The holder's clips grip a fuse link on this part, one at each end. It also shuts the sand in. Axial sizes run from its closed end.

- Clips: 14.3 ±0.1 mm across when fitted, at most 13.8 mm long.
- It is pressed over a copper cap 13.48 mm across, with a 1.2 mm corner radius and 7 mm of straight skirt, already fixed to the tube.
- Its floor seats on a 0.1 mm thick welded tab on that cap and is soldered round it. The two tabs' faces are 50.2 ±0.5 mm apart; the finished link may be 50.0 to 51.6 mm long.
- Past that cap the ceramic tube is 13 mm across, ±0.13. The rim must not touch it.
- It carries 32 A. Gas at 2 MPa acts on a 23 mm² opening behind the floor.
- Ten years in indoor air without cracking or heavy tarnish.

Two million are needed a year.

With the tabs up to 50.7 mm apart and 51.6 mm allowed, each floor may be at most 0.45 mm thick. I draw the cup from 0.4 mm strip. It stays in hoop tension for life, where brass could season-crack, so it is copper, with 5 µm of nickel against tarnish.

Bare, it is 14.24 mm across. Plated, its bore is 13.43 mm, which gives 0.05 mm of interference. Pressed on, it measures 14.30 mm; the free rim stays at 14.25 mm, inside the clip's limits. At 300 MPa in the wall, the squeeze is about 18 MPa over 7 mm of skirt, and with friction of 0.15 it holds some 0.8 kN. The gas pushes with only 46 N.

The length of 13.3 mm stays 0.5 mm under the limit. At the rim, 0.15 mm of air remains round the largest tube.

The outside corner radius is 1.2 mm. That leaves 0.8 mm inside, two thicknesses for the draw, and clears the inner cap's rounder corner.

CAD program (OpenSCAD, mm):

```openscad
// Outer cap.

$fn = 96;

CAP_D = 14.3;  // plated and pressed on
CAP_L = 13.3;
CAP_T = 0.4;
CAP_R = 1.2;
NICKEL = 0.005;
GRIP = 0.05;  // interference of the plated cap on the inner one, the only press fit at each end
OUTER_D = CAP_D - GRIP - 2 * NICKEL;  // loose and bare
diameter = OUTER_D;
length = CAP_L;
eps = 0.01;

// Cylinder standing on z = 0 with its bottom edge rounded
module rounded_cylinder(d, h, r) {
    rotate_extrude()
        hull() {
            square([d / 2 - r, h]);
            translate([0, r]) square([d / 2, h - r]);
            translate([d / 2 - r, r]) circle(r);
        }
}

difference() {
    rounded_cylinder(diameter, length, CAP_R);
    translate([0, 0, CAP_T])
        rounded_cylinder(diameter - 2 * CAP_T, length - CAP_T + eps, CAP_R - CAP_T);
}
```
